A spraying quadcopter's four arms fold back by hand. This part joins one arm to the frame. Datum: centre of the frame's seat, X outward, Y along the seat, Z along the hinge axis.

- Seat: four M6 threads at Y ±35, Z ±14; two 6 mm dowels at Y ±35, Z 0, standing out 7 mm.
- Arm: turns 125° on a 10 mm pin at X 41.7, Y −15.2; 51.8 mm high with its shims. Its 68 mm flange swings round the cheeks' ends, 51 mm from the pin.
- Lock lever: turns on a 10 mm pin at X 31.0, Y 56.7; 51.6 mm high with its sleeves. A 6 mm pin at Y 64, Z 0 stops it.
- The open arm's heel lies parallel to the seat, 8 mm off it; play there must be adjustable.
- Leads and a hose pass through a 28 mm way at Y −7.
- Load: 490 N along Z, at X 615, Y 489.
- Outdoors, farm chemicals.
- 12,000 a year, the same piece at all four corners, some upside down.

The load gives 301 N m about Y and 240 N m about X. Two cheeks 52 mm apart hold both pins at each end, on a 7.5 mm back plate.

The dowels take the 240 N m: over 70 mm that is 3.4 kN each, about 80 MPa on 7 mm of plate. The lower M6 screws see about 2.8 kN each. Two M6 stop screws at Z ±18 meet the heel and take out play. From the upper one to the lower cheek is 48 mm, so that cheek is pulled with 6.3 kN. The 240 N m adds about 4 kN across it. Even on one bore, 10 × 8 mm, the 7.4 kN together give 93 MPa.

The stop screws can only push the heel outward, and an 8 mm plate already touches it: there is no room for a heel that comes out long, and its lock won't shut. So the gap is milled 0.5 mm deeper, which leaves 7.5 mm of plate and takes a heel up to 0.5 mm too long; the screws bridge the room that is left. The dowels still bear on 7 mm.

A356 in T6 yields at about 185 MPa, and 12,000 a year pay for a gravity die with a slide between the cheeks. The cheeks are 7 mm with 1 mm bosses at the pins and 3.2 mm pockets between ribs. The fork is symmetrical about its middle plane, so it works either way up. The gap is milled, both cheeks are reamed in line and the fork is painted.

The model, in build123d:

```python
"""Hinge fork."""

import functools
import math
from build123d import *

WAY_D, WAY_Y, WAY_EDGE = 28, -7, 1.5  # cable way through the fork and the frame's seat
CLEAR = {3: 3.4, 4: 4.5, 5: 5.5, 6: 6.6, 8: 8.4}
CAST_R = 1.5
DRAFT = 1
CORE_DRAFT = 2
STOCK = 1.2
ARM_HEADING = 40
MOUTH = (70, 32)
FORK_PLATE, FORK_GAP, FORK_CHEEK, FORK_POCKET, FORK_EDGE, FORK_BOSS = 8, 52, 7, 3.2, 4, (19, 1)
FORK_OUTLINE = [(-1.8, -47, 5), (16, -47, 20), (54, -31, 40), (88, 6, 16), (33, 72, 12), (-1.8, 72, 5)]
FORK_POCKETS = [[(10, -40), (17, -40), (37, -31), (27, -19), (10, -19)], [(10, -15), (27, -15), (35, -2), (26, 41), (15, 51), (10, 51)],
                [(47, -2), (59, -17), (78, 6), (61, 27)], [(41, 0), (57, 32), (46, 46), (31, 42)]]
FORK_SCREWS = [(y, z) for y in (-35, 35) for z in (-14, 14)]
FORK_DOWELS = [(-35, 0), (35, 0)]
DOWEL_D = 6
DOWEL_PRESS = 0.03
DOWEL_SLIP = 0.05
STOP_SCREWS = [(13, z) for z in (-18, 18)]  # turned out against the arm's heel until the shut lock has no play
HEEL_ROOM = 0.5  # milled off the plate's inner face, for a heel that comes out long
POCKET_R, POCKET_DRAFT = 2.5, 4
PIVOT = (-52, -18)
LEVER_PIN = (-14, 44)
PIN_D = 10
LEVER_STOP_Y = 64
UP, DOWN = (Align.CENTER, Align.CENTER, Align.MIN), (Align.CENTER, Align.CENTER, Align.MAX)


def sin(degrees):
    return math.sin(math.radians(degrees))


def tan(degrees):
    return math.tan(math.radians(degrees))


def at(place, *point):
    return (place * Pos(*point)).position


def corner(before, point, after, radius):
    """Start, middle and end of the arc that rounds a corner."""
    a, b = (before - point).normalized(), (after - point).normalized()
    half = a.get_angle(b) / 2
    return point + a * (radius / tan(half)), point + (a + b).normalized() * (radius / sin(half) - radius), point + b * (radius / tan(half))


def rounded_line(points, closed=True):
    """Lines through (x, y) or (x, y, corner radius)."""
    spots, edges = [Vector(p[0], p[1]) for p in points], []
    runs = [corner(spots[k - 1], spots[k], spots[(k + 1) % len(spots)], p[2]) if len(p) > 2 else (spots[k],) for k, p in enumerate(points)]
    for k, run in enumerate(runs):
        if (k or closed) and (run[0] - runs[k - 1][-1]).length > 1e-6:
            edges.append(Edge.make_line(runs[k - 1][-1], run[0]))
        if len(run) > 1:
            edges.append(Edge.make_three_point_arc(*run))
    return Wire(edges)


def outline(points, plane=Plane.XY, radius=None):
    """A sketch on that plane, facing along its normal."""
    points = [(*p, radius) for p in points] if radius else list(points)
    turning = sum(p[0] * q[1] - p[1] * q[0] for p, q in zip(points, points[1:] + points[:1]))
    return plane * Face(rounded_line(points if turning > 0 else points[::-1]))


def tapered(face, depth, angle=DRAFT):
    """A prism that narrows along a face's normal."""
    plane = Plane(face.center(), z_dir=face.normal_at())
    with BuildPart() as prism:
        extrude(plane.to_local_coords(face), depth, taper=angle)
        if prism.part.center().Z < 0:
            mirror(about=Plane.XY, mode=Mode.REPLACE)
    return plane * prism.part


def cored(face, depth, angle=CORE_DRAFT, radius=CAST_R, floor=None):
    """The room that a core leaves along a face's normal: drafted, and rounded at its floor, which a plane may slope."""
    with BuildPart() as room:
        add(tapered(face, depth, angle))
        if floor:
            split(bisect_by=floor, keep=Keep.BOTTOM)
        normal = floor.z_dir if floor else face.normal_at()
        fillet(max(room.faces(), key=lambda f: f.normal_at().dot(normal)).edges(), radius)
    return room.part


def core_pin(d, depth, angle=CORE_DRAFT):
    """A cored hole below z = 0."""
    with BuildPart() as pin:
        Cone(d / 2 - depth * tan(angle), d / 2, depth, align=DOWN)
    return pin.part


ALONG_ARM = Pos(*MOUTH) * Rot(0, 0, ARM_HEADING)
FORK_PINS = [tuple(at(ALONG_ARM, *spot))[:2] for spot in (PIVOT, LEVER_PIN)]


def fork_gap():
    """The room between the cheeks as cast, with the cable way."""
    with BuildPart() as gap:
        sides = [(x, FORK_GAP / 2 - STOCK + (x - FORK_OUTLINE[3][0]) * tan(DRAFT)) for x in (FORK_PLATE, 200)]
        extrude(outline([(*sides[0], CAST_R), sides[1], (sides[1][0], -sides[1][1]), (sides[0][0], -sides[0][1], CAST_R)], Plane.XZ), 200, both=True)
        with Locations(Plane.YZ.offset(FORK_PLATE)), Locations((WAY_Y, 0)):
            add(core_pin(WAY_D + 1, FORK_PLATE + 2, 3))
            Cone(WAY_D / 2, WAY_D / 2 + WAY_EDGE + 0.5, WAY_EDGE + 0.5, align=DOWN)
    return gap.part


@functools.cache
def hinge_fork_casting():
    high, (boss_d, boss_h) = FORK_GAP / 2 + FORK_CHEEK, FORK_BOSS
    with BuildPart() as fork:
        extrude(outline(FORK_OUTLINE), high, taper=DRAFT)
        fillet(fork.edges().group_by(Axis.Z)[-1], FORK_EDGE)
        for pocket in FORK_POCKETS:
            add(cored(-outline(pocket, Plane.XY.offset(high), POCKET_R), FORK_POCKET, 2 * POCKET_DRAFT), mode=Mode.SUBTRACT)
        with Locations(*[(*spot, high + boss_h) for spot in FORK_PINS]):
            Cone(boss_d / 2 + 0.5, boss_d / 2, FORK_EDGE + boss_h, align=DOWN)
        mirror(about=Plane.XY)
        add(fork_gap(), mode=Mode.SUBTRACT)
    return fork.part


with BuildPart() as fork:
    add(hinge_fork_casting())
    with Locations((FORK_PLATE - HEEL_ROOM, 0)):
        Box(200, 200, FORK_GAP, align=(Align.MIN, Align.CENTER, Align.CENTER), mode=Mode.SUBTRACT)
    with Locations(*FORK_PINS):
        Hole(PIN_D / 2)
    with Locations(Plane.YZ):
        for spots, d in ((FORK_SCREWS, CLEAR[6]), (FORK_DOWELS, DOWEL_D + DOWEL_SLIP), (STOP_SCREWS, 6), ([(LEVER_STOP_Y, 0)], DOWEL_D - DOWEL_PRESS)):
            with Locations(*spots):
                Cylinder(d / 2, FORK_PLATE, align=UP, mode=Mode.SUBTRACT)
    split(bisect_by=Plane.YZ)

result = fork.part
```
